This link joins the shoulder of a small robot arm to its elbow. Datum: the shoulder axis at mid-width, z toward the elbow axis at 252, millimetres.

The lower end turns in a gap of 76. A reducer output meets it at y −22: body 86, spigot 22, eight M6 on 36, an 8 dowel on 56. Opposite, at y 35, a hollow stub has a 48 pilot and six M3 on 55. Leads 13 thick enter through it and must come out on that side further up.

The upper end holds an elbow 84 wide. Its reducer seats at y −58: body 70, eight M4 and a 4 dowel on 81. Its 85 bearing lies at y 46 to 56. A motor, 60 square and 97 long, starts at y −58, x 9, z 125 and slides 1.5 each way. Behind its 7 thick flange its four corners are cut back 10.5 square. Its plate takes M4 screws at (±24, 39) and (0, −36.5) from the motor's axis, the second figure toward the elbow axis, and its tension cam takes one at (−1.5, 55).

Covers seat at y ±58. Buffers 64 × 20 at x −31.5 and 43, each on two M4 set 48 apart, catch 37 J. A lead clip and an earth wire need an M4 each on the face at y 58, and each joint's zero gauge a 3 hole in the skin toward −x. Peak torques are 157 N m below and 74 above. We build 200 a year, for indoor use.

One end of this link is held and the other end holds, so it starts as a narrow neck and widens into a fork. It is hollow for the motor and leads, which at 200 a year points to an A356 sand casting with two cores, milled from both sides.

The neck is 72 mm wide, 2 mm clear of each cheek. Its output web is 9 mm thick. Eight M6 screws at 9 kN hold 8 × 9,000 × 0.15 × 0.018 = 194 N m by friction, above the 157 N m peak. Their heads span 36 + 10 = 46 mm, so they can be driven through the 48 mm hole for the stub's pilot opposite. That is done before the stub goes in, as its own bore is only 38 mm.

The upper part is 116 mm across its side faces. The motor takes 97 of that and leaves 19 for its plugs. The fork gap is 88 and the cheeks are 14 thick, enough for the bearing with a shoulder behind it. The floor is 7 mm thick under the buffers. The leads leave through a 56 × 60 window.

CAD program (CadQuery, mm):

```python
"""Upper arm."""

import math
import cadquery as cq

UPPER = 252  # axis 2 to axis 3
AXIS3 = cq.Location((0, 0, UPPER))
FLIP = cq.Location((0, 0, 0), (1, 0, 0), 180)
NEAR, FAR = cq.Location((0, 0, 0), (1, 0, 0), 90), cq.Location((0, 0, 0), (1, 0, 0), -90)  # belts lie on the near side, the harness on the far side
FRONT = cq.Location((0, 0, 0), (0, 1, 0), -90)  # it looks along -x
WALL = 6
THIN_WALL = 5
DRAFT = 1.5
STOCK = 2
LEAD = 0.5
PIN_FIT = 0.02
CAST_FILLET = 3
PITCH = {3: 0.5, 4: 0.7}
TAP_DRILL = {3: 2.5, 4: 3.3}
CLEAR = {6: 6.6}
MOTOR_FRAME, MOTOR_FLANGE = 60, 7
WINDOW_PLAY = 1  # round a motor in its milled window
UNIT2_BODY, UNIT2_DEPTH, UNIT2_SPIGOT = 86, 36, 22
UNIT2_OUT_CIRCLE, UNIT2_OUT_SCREW = 36, 6
UNIT2_PIN_CIRCLE, UNIT2_PIN_D, UNIT2_PIN_SUNK = 56, 8, 7
UNIT3_BODY, UNIT3_CIRCLE, UNIT3_SCREW, UNIT3_SCREWS = 70, 81, 4, 8
UNIT3_PIN_D, UNIT3_PIN_SUNK = 4, 5
OUT_SCREWS = 8
CENTRE3 = 127.5  # belt of 355
BELT3_TILT = 4
SLOT_TRAVEL = 3
PLATE_SLOTS = [(-24, 39), (24, 39), (0, -36.5)]  # from the motor's axis, y toward the reducer
CAM_D = 16
CAM_THROW = SLOT_TRAVEL / 2
PLATE_EDGE = 47
CAM_HOLE = (-CAM_THROW, PLATE_EDGE + CAM_D / 2)  # the screw of the plate's tension cam, from the motor's axis
STUB_OUTER, STUB_START, STUB_PILOT, STUB_LIP = 85, 5, 48, 69  # bearing 6813
STUB_CIRCLE, STUB_SCREWS = 55, 6
STUB_SCREW = 3
SPOT = 1
FLOAT = 0.3
SEAT_PLAY = 0.02
SEAT_STEP = 3.5  # the bore behind a bearing is this much under its seat
BUFFER_LENGTH, BUFFER_SPAN, BUFFER_SCREW, BUFFER_LAND = 20, 48, 4, 7
BUFFER_XS = (-31.5, 43)
ZERO_D, ZERO_DEPTH, GAUGE = 3, 2.5, 36
ZEROS = {2: (-54, 67, 64.5), 3: (51, 55.5, 55.5)}
ARM_CLIP_D = 14
CLIP_TAB = 7
SIDE = 58  # the covers of shoulder and upper arm seat this far from the middle
SIDE_WALL = 8
NECK_HALF, NECK_BLEND, ARM_GAP = 36, 4, 44
NECK_EASE = 6  # inside, where the harness leaves the neck
NECK_ENDS, NECK_FLANKS = ((0, 0, 64), (9, 138, 41)), (900, 400)
ARM_LOW_R, ARM_HIGH_R, ARM_FLANK = 45, 55, 800
ARM_CROWN = 2.5
ARM_FORK = [(-75, 120.5), (-21, 151.5), (-13, 163), (28, 163), (80, 140), (80, 330), (-75, 330)]
ARM_SCREWS = [(-39.5, -119), (39.5, -119), (-48, 13), (48, 13)]  # from axis 3, along the cover
ARM_WINDOW, ARM_EARTH = (0, -134, 56, 60, 22), (-27, 0, 150)
ARM_WEB, RECESS_PLAY = 9, 3
ELBOW_HALF = 42


def polar(r, angle):
    return r * math.cos(math.radians(angle)), r * math.sin(math.radians(angle))


def up(place, z):
    """A place moved along its own z."""
    return place * cq.Location((0, 0, z))


def spots(place, points):
    return [place * cq.Location((x, y, 0)) for x, y in points]


def ring(place, circle, count, start=None):
    start = 180 / count if start is None else start
    return spots(place, [polar(circle / 2, start + 360 * k / count) for k in range(count)])


def on_side(frame, side, points, level):
    """Places on a side face, from points given as x and z."""
    return [up(frame * cq.Location((x, 0, z)) * side, level) for x, z in points]


BELT3 = AXIS3 * cq.Location((0, 0, 0), (0, 1, 0), -BELT3_TILT)
SEAT3 = up(BELT3 * NEAR, SIDE)
MOTOR3 = SEAT3 * cq.Location((0, -CENTRE3, 0))
OUT2 = up(NEAR, SIDE - UNIT2_DEPTH)
STUB2 = up(FAR, NECK_HALF - SPOT)
BEARING3 = up(AXIS3 * FAR, SIDE)
CLIP_HOLE = up(cq.Location((-6, 0, 158)) * FAR, SIDE) * cq.Location((ARM_CLIP_D / 2 + CLIP_TAB, 0, 0))
EARTH = up(cq.Location(ARM_EARTH) * FAR, SIDE)


def on_floor(outline, x):
    """A place on a fork's floor, where the link lands just past its limit."""
    (x0, z0), (x1, z1) = next(pair for pair in zip(outline, outline[1:]) if pair[0][0] <= x < pair[1][0])
    slope = (z1 - z0) / (x1 - x0)
    return cq.Location((x, 0, z0 + slope * (x - x0)), (0, 1, 0), -math.degrees(math.atan(slope)))


BUFFER_SEATS = [up(on_floor(ARM_FORK, x), BUFFER_SPAN / 2 * math.tan(math.radians(DRAFT))) for x in BUFFER_XS]
BUFFER_HOLES = [seat * cq.Location((0, side * BUFFER_SPAN / 2, 0.5)) for seat in BUFFER_SEATS for side in (-1, 1)]

# the zero holes' mouths lie 1 mm off the skin
ZERO_HOLES = [cq.Location((0, ZEROS[2][0] + GAUGE, 0)) * up(FRONT, ZEROS[2][2] + 1),
              AXIS3 * cq.Location((0, ZEROS[3][0], 0)) * up(FRONT, ZEROS[3][1] + 1)]
NEAR_COVER_HOLES, FAR_COVER_HOLES = (on_side(BELT3, side, ARM_SCREWS, SIDE) for side in (NEAR, FAR))


def turned(places, profile):
    """The solids that a list of (radius, z) sweeps about the z of each place."""
    tool = cq.Workplane("XZ").polyline(profile).close().revolve(360, (0, 0, 0), (0, 1, 0)).solids().val()
    return cq.Compound.makeCompound([tool.moved(p) for p in places])


def drafted(points, corner, depth, draft):
    """A polygon with round corners carried along z by depth, growing by the draft on the way."""
    face = cq.Face.makeFromWires(cq.Wire.makePolygon(points, close=True))
    rim = face.fillet2D(corner, face.Vertices()).outerWire()
    end = rim.offset2D(abs(depth) * math.tan(math.radians(draft)), "intersection")[0]
    return cq.Solid.makeLoft([rim, end.moved(cq.Location((0, 0, depth)))])


def bore(places, d, depth, lead=LEAD, above=0.0):
    """A flat-bottomed bore with a lead-in; each place is a mouth, with z pointing out."""
    mouth = [(d / 2, -lead), (d / 2 + lead, 0), (0, 0)] if lead else [(d / 2, above), (0, above)]
    return turned(places, [(0, -depth), (d / 2, -depth), *mouth])


def tap(places, size, depth):
    r, deep = TAP_DRILL[size] / 2, depth + 3 * PITCH[size]
    return turned(places, [(0, -deep - 0.36 * r), (r, -deep), (r, -depth), (size / 2, -depth), (size / 2, 0), (0, 0)])


def drill(places, d, depth):
    return turned(places, [(0, -depth - 0.18 * d), (d / 2, -depth), (d / 2, 0), (0, 0)])


def pin_holes(places, d, sunk):
    """Reamed to hold a dowel."""
    return drill(places, d - PIN_FIT, sunk + 0.5)


def waisted(low, high, rear, front):
    """The side outline round two circles (x, z, r) with hollow flanks, as a function of inset and y."""
    def outline(inset, y):
        (c0, r0), (c1, r1) = [(cq.Vector(x, y, z), r) for x, z, r in (low, high)]
        span, along = (c1 - c0).Length, (c1 - c0).normalized()
        flanks = []
        for flank, way in ((rear, 1), (front, -1)):
            rise = ((r0 + flank) ** 2 - (r1 + flank) ** 2 + span ** 2) / (2 * span)
            out = way * math.sqrt((r0 + flank) ** 2 - rise ** 2)
            centre = c0 + along * rise + cq.Vector(along.z, 0, -along.x) * out
            u0, u1 = (c0 - centre).normalized(), (c1 - centre).normalized()
            flanks.append([centre + u * (flank + inset) for u in (u0, (u0 + u1).normalized(), u1)])
        (p, m, q), (s, n, t) = flanks
        arc = cq.Edge.makeThreePointArc
        return cq.Wire.assembleEdges([arc(p, m, q), arc(q, c1 + along * (r1 - inset), t), arc(t, n, s), arc(s, c0 - along * (r0 - inset), p)])
    return outline


neck_outline = waisted(*NECK_ENDS, *NECK_FLANKS)
arm_outline = waisted((0, -CENTRE3, ARM_LOW_R), (0, 0, ARM_HIGH_R), ARM_FLANK, ARM_FLANK)


def eased(body, half, r=CAST_FILLET):
    """A body with the edges of its two side faces, at y = +-half, rounded."""
    return body.edges().filter(lambda e: min(abs(e.positionAt(t).y) for t in (0, 0.5, 1)) > half - 0.01).fillet(r)


def crowned(outline, half, crown, wall=0.0, reach=None):
    """A body that has the outline at y = +-half and swells by crown toward the middle, where the mould parts."""
    lean, end = half * math.tan(math.radians(DRAFT - 0.3)), (reach or half) / half
    far = cq.Solid.makeLoft([outline(wall - crown + lean * t + (crown - lean) * t * t, half * t) for t in (0, end / 2, end)])
    return cq.Workplane(obj=far).mirror("XZ", union=True)


def fork(points, half, r=CAST_FILLET, corner=12):
    """The gap between two cheeks, from its side outline, with draft and round corners."""
    near = drafted(points, corner, half, -DRAFT).moved(NEAR)
    return eased(cq.Workplane(obj=near).mirror("XZ", union=True), half, r)


def window(place, w, h, r, inward, outward=20):
    """A cored opening with its print."""
    grow = outward * math.tan(math.radians(DRAFT))
    x, y = w / 2 - grow, h / 2 - grow
    core = drafted([(-x, -y), (x, -y), (x, y), (-x, y)], r - grow, -inward - outward, DRAFT)
    return core.moved(up(place, outward))


# width, height, corner radius and depth of the milled window in which the motor slides
MOTOR_W = MOTOR_FRAME + 2 * WINDOW_PLAY
MOTOR_H = MOTOR_W + SLOT_TRAVEL
MOTOR_R = MOTOR_FRAME / 10 + 2.5
MOTOR_DEPTH = MOTOR_FLANGE + 8


def round_neck(edge):
    """Whether an edge lies where the neck enters the lower round of the arm's wide part."""
    c = edge.positionAt(0.5)
    x, _, z = up(BELT3, -CENTRE3).toTuple()[0]
    return 1 < abs(c.y) < NECK_HALF + 1 and c.z < z - 10 and math.hypot(c.x - x, c.z - z) < ARM_LOW_R + ARM_CROWN + 0.5


def arm_body():
    return (
        eased(crowned(neck_outline, NECK_HALF, 1.5), NECK_HALF, 4)
        .union(crowned(arm_outline, SIDE, ARM_CROWN).val().moved(BELT3))
        .edges().filter(round_neck).fillet(NECK_BLEND)
    )


def arm_room():
    inner, neck_inner = SIDE - SIDE_WALL, NECK_HALF - SIDE_WALL
    wide = eased(crowned(arm_outline, SIDE, ARM_CROWN, WALL - 0.5, inner), inner)
    neck = eased(crowned(neck_outline, NECK_HALF, 1.5, WALL, neck_inner), neck_inner)
    room = (
        cq.Workplane(obj=wide.val().moved(BELT3))
        .union(neck)
        .edges().filter(lambda e: round_neck(e) and abs(abs(e.positionAt(0.5).y) - neck_inner) < 0.01)
        .fillet(NECK_EASE)
    )

    # the fork's gap grown by a wall
    room = room.cut(cq.Workplane("XZ").polyline(ARM_FORK).close().offset2D(THIN_WALL - 0.5).extrude(SIDE, both=True))

    # the ribs under the fork's buffers, from cheek to cheek
    top = BUFFER_LENGTH / 2 + 8
    foot = top - (BUFFER_LAND - 1) * math.tan(math.radians(30))
    rib = (
        cq.Workplane("XZ")
        .polyline([(-top, -1), (-foot, -BUFFER_LAND), (foot, -BUFFER_LAND), (top, -1)]).close()
        .extrude(SIDE, both=True)
        .val()
    )
    for seat, outward in zip(BUFFER_SEATS, (-5, 5)):
        room = room.cut(rib.moved(seat * cq.Location((outward, 0, 0))))

    r = UNIT2_BODY / 2
    x, z, *opening = ARM_WINDOW
    return (
        room
        .cut(turned([OUT2], [(0, -ARM_WEB - SPOT), (r + 4, -ARM_WEB - SPOT), (r + 8, -ARM_WEB + 3), (r + 9, 12), (0, 12)]))
        .cut(turned(NEAR_COVER_HOLES[:2] + FAR_COVER_HOLES[:2], [(0, -16), (3, -16), (5, -13), (5, 0), (0, 0)]))
        .union(window(MOTOR3, MOTOR_W - 2 * STOCK, MOTOR_H - 2 * STOCK, MOTOR_R, MOTOR_DEPTH - 1))
        .union(window(on_side(BELT3, FAR, [(x, z)], SIDE)[0], *opening, SIDE_WALL + 4))
    )


arm = arm_body().cut(arm_room()).cut(fork(ARM_FORK, ARM_GAP, corner=5))

# where the arm lies between two cheeks: the reducer's output on one side, the hollow stub on the other
arm = (
    arm
    .cut(bore([OUT2], UNIT2_BODY + RECESS_PLAY, 0, 0, 16))
    .cut(bore([OUT2], UNIT2_SPIGOT, ARM_WEB + 3))
    .cut(drill(ring(OUT2, UNIT2_OUT_CIRCLE, OUT_SCREWS), CLEAR[UNIT2_OUT_SCREW], ARM_WEB + 2))
    .cut(pin_holes(ring(OUT2, UNIT2_PIN_CIRCLE, 1, 0), UNIT2_PIN_D, UNIT2_PIN_SUNK))
    .cut(bore([up(OUT2, -ARM_WEB) * FLIP], STUB_PILOT - 1, 0, 0, 4))
    .cut(bore([STUB2], STUB_LIP + 1, 0, 0, SPOT + 1))
    .cut(bore([STUB2], STUB_PILOT, 10))
    .cut(tap(ring(STUB2, STUB_CIRCLE, STUB_SCREWS), STUB_SCREW, 10))
)

# the seat of axis 3's reducer
arm = (
    arm
    .cut(bore([SEAT3], UNIT3_BODY, SIDE - ARM_GAP + 1))
    .cut(tap(ring(SEAT3, UNIT3_CIRCLE, UNIT3_SCREWS), UNIT3_SCREW, 9))
    .cut(pin_holes(ring(SEAT3, UNIT3_CIRCLE, 1, 0), UNIT3_PIN_D, UNIT3_PIN_SUNK))
)

# the motor's window and the screws of its plate
motor_window = cq.Workplane("XY").rect(MOTOR_W, MOTOR_H).extrude(-MOTOR_DEPTH).edges("|Z").fillet(MOTOR_R)
arm = (
    arm
    .cut(motor_window.val().moved(MOTOR3))
    .cut(tap(spots(MOTOR3, [*PLATE_SLOTS, CAM_HOLE]), 4, 10))
)

# the bearing's seat
arm = (
    arm
    .cut(bore([BEARING3], STUB_OUTER + SEAT_PLAY, SIDE - (ELBOW_HALF - SPOT) - STUB_START + FLOAT))
    .cut(bore([BEARING3], STUB_OUTER - SEAT_STEP, SIDE - ARM_GAP + 1, 0))
)

arm = (
    arm
    .cut(tap([CLIP_HOLE, EARTH], 4, 10))
    .cut(tap(NEAR_COVER_HOLES + FAR_COVER_HOLES, 3, 7))
    .cut(tap(BUFFER_HOLES, BUFFER_SCREW, BUFFER_LAND + 2.5))
    .cut(drill(ZERO_HOLES, ZERO_D, ZERO_DEPTH + 1))
)

result = arm
```
